This is the top plate of a welding turntable's tilting cradle; it carries the turning bearing above and the drive below. All places are from the turning axis.
The bearing's fixed ring is 499 mm outside and 420 inside, with twenty M12 screws on a 452 circle that reach 19 mm below its seat, and a grease port at radius 226, 63° round, fed from below through an M6 fitting. The gearbox has a 130 spigot and M10 screws on a 165 circle; its axis lies 354 out at 140°, and only six screws clear the ring. An 80 mm shaft passes the middle; four M8 screws, 104 x 290, hold a board underneath. A guard needs three M5 threads on a 200 circle round the gearbox's axis. The plate is welded onto side plates with inner faces at ±360 and outer at ±380, and onto 10 mm end plates, flush with its ends at -415 and +370. Worst load, table included: 4.9 kN m overturning lengthwise with 7.4 kN thrust, pressing or pulling. 150 a year.

The ring needs a flat, round seat, and welding spoils both. So the laser cuts only the 785 x 760 outline from 25 mm S235. Seat, gearbox register and holes follow once the cradle is welded.

The seat is a recess 5 mm deep and 499.1 across, which centres the ring by its outside. That leaves 20 mm for the M12 threads, enough for 19 mm of screw. Overturning and thrust load the screw circle with about 36 N/mm, most toward the ends. Over the 179 mm to the rear end plate this bends the 20 mm section to 36 × 179 × 6/20² = 97 MPa; S235 of this thickness yields at 225.

A 130 bore takes the gearbox's spigot. Its six screws go in from above, with sunk heads, so the gearbox can be changed with the ring in place. The middle hole is also 130, which leaves 25 round the shaft. Threads for the board, grease fitting and guard complete it.

CAD program (build123d, mm):

```python
"""Deck."""

import math
from build123d import *

MODULE = 6
RING_TEETH = 100
PINION_TEETH = 18
TURN_PINION_ANGLE = 140
FENCE_D = 210
FENCE_T = 10
FENCE_SCREWS = (90, 180, 270)
CRADLE_REAR = -415
CRADLE_FRONT = 370
CRADLE_Y = 380
DECK_T = 25
DECK_HOLE, SEAT_DEPTH, SEAT_IN = 130, 5, 400
RACE_D = 500
RING_GAP = 1
RING_IN_PCD = 452
RING_SCREWS = 20
RING_PORT_ANGLE = 63
SEAT_OUT = RACE_D - RING_GAP + 0.1
BOARD_SCREWS = (104, 290)
GEAR_SPIGOT = 130
GEAR_PCD = 165
PITCH = {3: 0.5, 4: 0.7, 5: 0.8, 6: 1, 8: 1.25, 10: 1.5, 12: 1.75, 16: 2}
CLEAR = {3: 3.4, 4: 4.5, 5: 5.5, 6: 6.6, 8: 9, 10: 11, 12: 13.5, 16: 17.5}
COUNTERBORE, RECESS = {10: 18, 12: 20, 16: 26}, {10: 11, 12: 13, 16: 17}
UP, DOWN = (Align.CENTER, Align.CENTER, Align.MIN), (Align.CENTER, Align.CENTER, Align.MAX)


def polar(r, angle, about=(0, 0)):
    return about[0] + r * math.cos(math.radians(angle)), about[1] + r * math.sin(math.radians(angle))


def bolt_circle(d, count, start=0, about=(0, 0)):
    return [polar(d / 2, start + k * 360 / count, about) for k in range(count)]


def corners(w, h, about=(0, 0)):
    return [(about[0] + i * w / 2, about[1] + j * h / 2) for i, j in ((-1, -1), (1, -1), (1, 1), (-1, 1))]


def at(points, z):
    return [(x, y, z) for x, y in points]


def pitch_radius(teeth):
    return MODULE * teeth / 2


TURN_PINION = polar(pitch_radius(RING_TEETH + PINION_TEETH), TURN_PINION_ANGLE)
TURN_GEAR_HOLES = [p for p in bolt_circle(GEAR_PCD, 8, 22.5, TURN_PINION) if math.hypot(*p) > pitch_radius(RING_TEETH) + 15]  # the six beside the ring
FENCE_THREADS = [polar((FENCE_D - FENCE_T) / 2, TURN_PINION_ANGLE + 180 + a, TURN_PINION) for a in FENCE_SCREWS]
RING_IN_HOLES = bolt_circle(RING_IN_PCD, RING_SCREWS)
RING_PORT = polar(RING_IN_PCD / 2, RING_PORT_ANGLE)


def through(points, d, z=0):
    with Locations(*at(points, z)):
        Hole(d / 2)


def tapped(places, d, depth):
    """Blind tapped holes; the tap drill goes three pitches further."""
    with Locations(*places):
        Cylinder(d / 2, depth, align=DOWN, mode=Mode.SUBTRACT)
        Cylinder((d - PITCH[d]) / 2, depth + 3 * PITCH[d], align=DOWN, mode=Mode.SUBTRACT)


def counterbored(points, d, z):
    with Locations(*at(points, z)):
        CounterBoreHole(CLEAR[d] / 2, COUNTERBORE[d] / 2, RECESS[d])


with BuildPart() as deck:
    with Locations(((CRADLE_REAR + CRADLE_FRONT) / 2, 0)):
        Box(CRADLE_FRONT - CRADLE_REAR, 2 * CRADLE_Y, DECK_T, align=UP)
    with BuildSketch(Plane.XY.offset(DECK_T)):  # seat and pilot of the slewing ring
        Circle(SEAT_OUT / 2)
        Circle(SEAT_IN / 2, mode=Mode.SUBTRACT)
    extrude(amount=-SEAT_DEPTH, mode=Mode.SUBTRACT)
    Hole(DECK_HOLE / 2)
    through([TURN_PINION], GEAR_SPIGOT)
    counterbored(TURN_GEAR_HOLES, 10, DECK_T)
    through(RING_IN_HOLES, 12)
    through(corners(*BOARD_SCREWS), 8)
    through([RING_PORT], 6)
    tapped(at(FENCE_THREADS, DECK_T), 5, 18)

result = deck.part
```
